Closes the filling neck of a 22 litre pesticide tank on a drone.

Datum: the neck's rim.
- Neck: 164 mm outside diameter. Its external thread is 171 mm over the crest, with 6.5 mm pitch and two turns; the first starts 16 mm below the rim. The ridge narrows from 2.6 to 1.3 mm.
- A strainer's flange between two sponge gaskets lies on the rim. The cap must press this stack, 156 to 164 mm in diameter, to 6 mm.
- A stiffening band round the neck begins 21.5 mm below the rim.
- Air must enter at 5 L/min as the tank empties, through a bought valve for a 6 mm hole in a 3 mm wall.
- Opened and closed many times a day in wet gloves.
- Pesticides, fertiliser, sun.
- 3,000 a year.

Polypropylene stands up to the chemicals and moulds cheaply. Sun turns the plain grade brittle, so it must be a black one with UV stabiliser. A full internal thread would need an unscrewing core, too costly a mould for 3,000 caps. Instead, four lugs 18 mm wide catch under the neck's last turn. Pins through the roof form their upper faces, so the mould opens straight. Each lug sits at its own height along the thread and overlaps the ridge by 3 mm.

The roof is 3 mm thick and flat beneath, to press the gaskets evenly. The skirt ends 17 mm below the rim, clear of the band.

For wet gloves, a bar 127 mm long and 20 mm wide crosses the top, with six ribs round it and a tab at the skirt. The bar is hollow below, which keeps its walls near 3 mm. The valve's hole is in the bar's top, and air enters through the hollow.

A ring, 8 mm high, joins the bar's ends. A closed one would hold a pool of nearly 40 mL on each side of the bar, and rain or pesticide in it would spill over the gloves when the cap is lifted. So the ring has a gap 10 mm wide on each side of the bar, between two ribs and down to the roof. What drains there runs off outside the gaskets.

The model, in CadQuery:

```python
"""Cap. z = 0 under its roof."""

import math
import cadquery as cq

DRAFT, SHUT_OFF = 1, 3  # of moulded faces, and where a mould's steel shuts on steel
GASKET_FITTED = 2
NECK_R = 82
RIM_Z = 630
LEAD, BEAD_Z, BEAD_R, BEAD_W, BEAD_TURNS, LUGS = 6.5, 614, 85.5, (2.6, 1.3), 2, (45, 135, 225, 315)  # neck thread
CAP_R = 90
SIDES = (-1, 1)
O, X, Y, Z = (0, 0, 0), (1, 0, 0), (0, 1, 0), (0, 0, 1)


def prism(x0, x1, y0, y1, z0, z1, draft=0, r=0):
    """A rectangle, its corners rounded by r, extruded from z0 to z1; with draft it narrows towards z1."""
    sketch = cq.Sketch().rect(x1 - x0, y1 - y0)
    if r:
        sketch = sketch.vertices().fillet(r)
    return (
        cq.Workplane("XY", origin=((x0 + x1) / 2, (y0 + y1) / 2, z0))
        .placeSketch(sketch)
        .extrude(z1 - z0, taper=draft)
    )


CAP_Z = RIM_Z + 2 * GASKET_FITTED + 2  # its roof bears on gasket, strainer rim and gasket
CAP_SKIRT, LUG_HALF, LUG_T = -23, 9, 3.3


def lug_top(angle):
    """Each lug lies under the thread's last turn."""
    return BEAD_Z + (BEAD_TURNS - 1 + angle / 360) * LEAD - BEAD_W[0] / 2 - 0.05 - CAP_Z


def cap_windows():
    """Steel that comes through the roof to form the top of each lug, on the thread's lower flank."""
    slope, flank = math.atan(LEAD / (2 * math.pi * NECK_R)), math.atan((BEAD_W[0] - BEAD_W[1]) / 2 / (BEAD_R - NECK_R))
    ramp = (
        prism(-20, 20, -20, 20, 0, 40)
        .rotate(O, Y, -math.degrees(flank))
        .rotate(O, X, math.degrees(slope))
    )
    shutting = prism(NECK_R - 0.7, CAP_R, -LUG_HALF - 1.2, LUG_HALF + 1.2, 4, CAP_SKIRT, SHUT_OFF)
    pin = shutting.intersect(prism(0, BEAD_R + 1.2, -2 * LUG_HALF, 2 * LUG_HALF, 4, CAP_SKIRT, 0.6))
    return [pin.intersect(ramp.translate((NECK_R, 0, lug_top(a)))).rotate(O, Z, a) for a in LUGS]


skirt = CAP_SKIRT
profile = (
    cq.Sketch()
    .polygon([(0, 0), (BEAD_R + 0.6, 0), (BEAD_R + 0.9, skirt), (CAP_R, skirt), (CAP_R - 0.5, 3), (0, 3), (0, 0)])
    .vertices(">XY")
    .fillet(2)
)
cap = cq.Workplane("XZ").placeSketch(profile).revolve(360, (0, 0, 0), (0, 1, 0))
ring = (
    cq.Workplane("XZ")
    .polyline([(62, 2), (65.5, 2), (65, 11), (62.5, 11)])
    .close()
    .revolve(360, (0, 0, 0), (0, 1, 0))
)
cap = cap.union(ring)
for a in (60, 240):  # gaps that drain the ring, 10 wide at the roof
    cap = cap.cut(prism(60, 68, -5.3, 5.3, 12, 3, 2).rotate(O, Z, a))
for a in range(30, 360, 60):
    cap = cap.union(prism(63, CAP_R - 1, -2.5, 2.5, 1, 14, 2, r=1).rotate(O, Z, a))
cap = cap.union(prism(-63.5, 63.5, -10, 10, 1, 12, 2))
cap = cap.union(prism(-4, 4, CAP_R - 2, CAP_R + 10, skirt, skirt + 3, DRAFT, r=1.5))  # thumb tab
for a in LUGS:
    lug = prism(NECK_R + 0.5, BEAD_R + 2, -LUG_HALF, LUG_HALF, lug_top(a) + 2, lug_top(a) - LUG_T, DRAFT)
    cap = cap.union(lug.rotate(O, Z, a))
cap = cap.cut(prism(-60, 60, -7, 7, 0, 9, 2, r=2))
cap = cap.cut(cq.Workplane("XY", origin=(0, 0, 12)).circle(3).extrude(-4))
for window in cap_windows():
    cap = cap.cut(window)
for s in SIDES:
    cap = cap.cut(cq.Workplane("XY", origin=(s * 45, 0, 12)).circle(2.5).extrude(-0.8, taper=20))

result = cap
```
